Design the body-side half of a right hip housing. Origin on the hip axis, x toward the knee, y forward, z outward; the other half meets it at z = -2.

Inside, about z = 0:
- cam, 8 thick, within 29 mm of the axis;
- flanged bush, 12 outside, 18 × 1 flange toward the cam;
- slider, 18 wide and 20 thick, on y = 11.5, greased through an M16 × 0.5 plug at x = 34;
- gas spring, 22 diameter, x = 56 to 125, ±2 in length, then an M8 screw and its 4 mm nut, which mustn't turn.

A 15 mm tube enters 34 mm deep at (142, 42, -2), raked 15° forward, with a 4 mm cross pin 17 in; grip it against 11 Nm of twist.

The other half has M3 threads at (44, -1.5), (101.5, 47), (136, 27), (136.5, 1.5), M2.5 at (45, 23.3), and 3 mm dowels at (35, -2.5), (29, 23.8).

The housing swings 120° forward from rest on a carrier, which leaves a 15 mm radius free round the axis for the head. Two flat faces, each 14 mm from the axis, are the stops (angles from x toward y): at rest the one facing 280° meets the carrier's buffers, and at 120° the one facing 135° meets the carrier itself.

A belt plate sweeps at z = -13.25. Spring force 1,400 N. A 5 × 22 serial strip sits at (119, 11.5). 250 a year.

The belt plate leaves room to z = -13, so this half is 11 mm thick and every room inside opens to the parting face. That suits milling in two set-ups from 6061-T6, then anodising.

The spring sets the depth: its bed has 0.2 mm of play and leaves a 1.8 mm wall, or 1.2 mm under the strip's recess. The bed runs 3.5 mm past the spring's top and 5.5 mm past its foot, for springs that are long or short. The slider's guide has 0.05 mm a side. The nut's room is shallower, and its floor holds the flats.

Parting on the tube's axis makes half a seat for it. Round the tube the face is set back 0.6 mm, so the two screws there squeeze the tube and not the other half; the head and back wall still seat. The groove for the cross pin has 0.15 mm of play, so friction carries the twist.

The dowels' holes are 3.02 mm, to slip on. Screws are countersunk and the outer edges rounded to 1.5 mm, since this face lies toward the body.

The model, in CadQuery:

```python
"""Right inner housing."""

import math
import cadquery as cq

HIP_RANGE = 120
DOWEL_D = 4
REST = 15
HOUSING_L, HOUSING_T, BACK_Y, FRONT_Y, HEAD_R, EDGE_R = 142, 26, -4, 27, 14, 1.5
BLOCK_X = 96
BLOCK_Y = 53
NOSE_FACING, BACK_FACING = 270 - REST - HIP_RANGE, 280
INNER_Z, SPLIT_Z = -HOUSING_T / 2, -2
HOUSING_SCREWS = [(44, -1.5), (101.5, 47), (136, 27), (136.5, 1.5)]
HEAD_SCREW = (45, 23.3)
HOUSING_DOWELS, HOUSING_DOWEL_D, HOUSING_DOWEL_L, DOWEL_SLIP = [(35, -2.5), (29, 23.8)], 3, 12, 0.02
LINE_Y = 11.5  # the line of roller and gas spring
PLUG_X = 34
PLUG_THREAD = 16
STRIP_X, STRIP_SIZE, STRIP_DEPTH = 119, (5, 22), 0.6  # the serial number's strip, sunk in the block
CAM_T, CAM_ROOM = 8, 29.5
ROLLER_X = 17
SLIDER_NOSE = 7
SLIDER_W = 18
SLIDER_T = 20
SLIDE_PLAY = 0.05
SPRING_D = 22
SPRING_BODY = 69
SPRING_SEAT, BED_SPARE, BED_PLAY = 125, (3.5, 5.5), 0.2  # the bed is longer at its top and foot: clear of its round corners, it takes a spring that is 2 long or short
JACK_L = 16
JACK_HOLE = 10
NUT_FLATS = 13
NUT_H = 4
BUSH_D = 12
BUSH_WALL = 1
BUSH_MOUTH_D = BUSH_D + 2 * BUSH_WALL  # a 12 H7 seat, whose chamfer clears the bend under the bush's flange
SLOT_HALF = CAM_T / 2 + BUSH_WALL + 0.1
POCKET_R = 3.5
TUBE_D = 15
TUBE_Y = 42
TUBE_RAKE = 15
TUBE_IN = 34
PINCH_X, PINCH_GAP, PINCH_R = 80, 0.6, 7
TUBE_PIN_X, TUBE_PIN_L, TUBE_PIN_PLAY = -17, 22, 0.15  # the pin sets the tube's angle and backs the clamp up


def sin(a):
    return math.sin(math.radians(a))


def cos(a):
    return math.cos(math.radians(a))


def polar(r, angle):
    """The point r out at that angle."""
    return r * cos(angle), r * sin(angle)


def hub_corner(r, a, b):
    """The rounded corner between two sides that touch a circle about the origin, facing the angles a and b."""
    return (*polar(r / cos((b - a) / 2), (a + b) / 2), r)


def rounded(plane, corners):
    """The arcs and lines of an outline, from its corners: x, y and the radius there."""
    arcs = []
    for before, (x, y, r), after in zip(corners[-1:] + corners, corners, corners[1:] + corners[:1]):
        at = cq.Vector(x, y, 0)
        a = (cq.Vector(before[0], before[1], 0) - at).normalized()
        b = (cq.Vector(after[0], after[1], 0) - at).normalized()
        half = math.acos(a.dot(b)) / 2
        reach = r / math.tan(half)
        arcs.append((at + a * reach, at + (a + b).normalized() * (r / math.sin(half) - r), at + b * reach))
    outline = plane.moveTo(arcs[0][0].x, arcs[0][0].y).threePointArc(arcs[0][1], arcs[0][2])
    for start, middle, end in arcs[1:]:
        outline = outline.lineTo(start.x, start.y).threePointArc(middle, end)
    return outline.close()


TUBE_BALL_R = 5
DOWEL_DEPTH = HOUSING_DOWEL_L / 2  # pressed into the outer half; the inner slips over them
BED_TOP, BED_FOOT = SPRING_SEAT - SPRING_BODY - BED_SPARE[0], SPRING_SEAT + BED_SPARE[1]


def housing_outline(plane):
    nose = (HEAD_R - FRONT_Y * sin(NOSE_FACING)) / cos(NOSE_FACING)
    flare = (HEAD_R - BACK_Y * sin(BACK_FACING)) / cos(BACK_FACING)
    foot = [(HOUSING_L, BLOCK_Y, 3), (BLOCK_X, BLOCK_Y, 4), (BLOCK_X, FRONT_Y, 5)]
    return rounded(plane, [(nose, FRONT_Y, 3), hub_corner(HEAD_R, NOSE_FACING, BACK_FACING), (flare, BACK_Y, 60), (HOUSING_L, BACK_Y, 4), *foot])


def pocket(x, length, width, r, reach):
    """A room on the spring's line, from x on, with its reach to each side of the cam's plane"""
    return (
        cq.Workplane("XY", origin=(x, LINE_Y, 0))
        .box(length, width, 2 * reach, centered=(False, True, True))
        .edges("|Z")
        .fillet(r)
    )


def tube_seat():
    seat = (
        cq.Workplane("YZ", origin=(-TUBE_IN - TUBE_BALL_R, 0, 0))
        .circle(TUBE_D / 2)
        .extrude(2 * TUBE_IN)
        .faces("<X")
        .edges()
        .fillet(TUBE_BALL_R)
    )
    r, end = DOWEL_D / 2 + TUBE_PIN_PLAY, TUBE_PIN_L / 2
    pin = (
        cq.Workplane("XY", origin=(TUBE_PIN_X, 0, 0))
        .moveTo(0, -end - r)
        .threePointArc((r * cos(45), -end - r * sin(45)), (r, -end))
        .lineTo(r, end)
        .threePointArc((r * cos(45), end + r * sin(45)), (0, end + r))
        .close()
        .revolve(360, (0, 0, 0), (0, 1, 0))
    )
    return seat.union(pin).rotate((0, 0, 0), (0, 0, 1), TUBE_RAKE).translate((HOUSING_L, TUBE_Y, SPLIT_Z))


parting = cq.Workplane("XY", origin=(0, 0, SPLIT_Z))
underside = cq.Workplane(cq.Plane(origin=(0, 0, INNER_Z), xDir=(1, 0, 0), normal=(0, 0, -1)))  # its y runs the other way

half = (
    housing_outline(cq.Workplane("XY", origin=(0, 0, INNER_Z)))
    .extrude(SPLIT_Z - INNER_Z)
    .faces("<Z")
    .edges()
    .fillet(EDGE_R)
)

# The rooms for cam, slider, gas spring and nut
cam_room = cq.Workplane("XY").circle(CAM_ROOM).extrude(SLOT_HALF, both=True)
guide = pocket(ROLLER_X - SLIDER_NOSE - 1.5, BED_TOP, SLIDER_W + 2 * SLIDE_PLAY, POCKET_R, SLIDER_T / 2 + SLIDE_PLAY)
bed = pocket(BED_TOP, BED_FOOT - BED_TOP, SPRING_D + 2 * BED_PLAY, POCKET_R, SPRING_D / 2 + BED_PLAY)
nut_room = pocket(BED_FOOT - 2 * NUT_H, 3 * NUT_H, NUT_FLATS + 4.4, 2.2, NUT_FLATS / 2 + 0.1)  # its floors key the nut's flats
half = half.cut(cam_room.union(guide).union(bed).union(nut_room))

half = half.copyWorkplane(parting).pushPoints([(0, 0)]).hole(BUSH_D)
half = half.cut(
    cq.Workplane(obj=cq.Solid.makeCone(BUSH_MOUTH_D / 2, BUSH_D / 2, BUSH_WALL, cq.Vector(0, 0, -SLOT_HALF), cq.Vector(0, 0, -1)))
)

# the way for the preload screw
half = half.cut(cq.Workplane("YZ", origin=(BED_FOOT, LINE_Y, 0)).circle(JACK_HOLE / 2).extrude(JACK_L))
half = half.cut(tube_seat())

half = half.copyWorkplane(underside).pushPoints([(x, -y) for x, y in HOUSING_SCREWS]).cskHole(2 * 1.7, 2 * 3.4, 90)
half = half.copyWorkplane(underside).pushPoints([(HEAD_SCREW[0], -HEAD_SCREW[1])]).cskHole(2 * 1.45, 2 * 2.85, 90)
half = half.copyWorkplane(parting).pushPoints(HOUSING_DOWELS).hole(HOUSING_DOWEL_D + DOWEL_SLIP, DOWEL_DEPTH + 1)
half = half.copyWorkplane(parting).pushPoints([(PLUG_X, LINE_Y)]).hole(PLUG_THREAD)

strip = (
    cq.Workplane("XY", origin=(STRIP_X, LINE_Y, INNER_Z))
    .box(STRIP_SIZE[0] + 1, STRIP_SIZE[1] + 1, STRIP_DEPTH, centered=(True, True, False))
    .edges("|Z")
    .fillet(2.2)
)
# The part of the inner half's parting face that is set back. Its back wall and its head still seat
pinch = (
    cq.Workplane("XY", origin=(PINCH_X, LINE_Y, SPLIT_Z - PINCH_GAP))
    .box(HOUSING_L + PINCH_R - PINCH_X, BLOCK_Y + PINCH_R - LINE_Y, PINCH_GAP, centered=False)
    .edges("|Z")
    .fillet(PINCH_R)
)

result = half.cut(strip).cut(pinch)
```
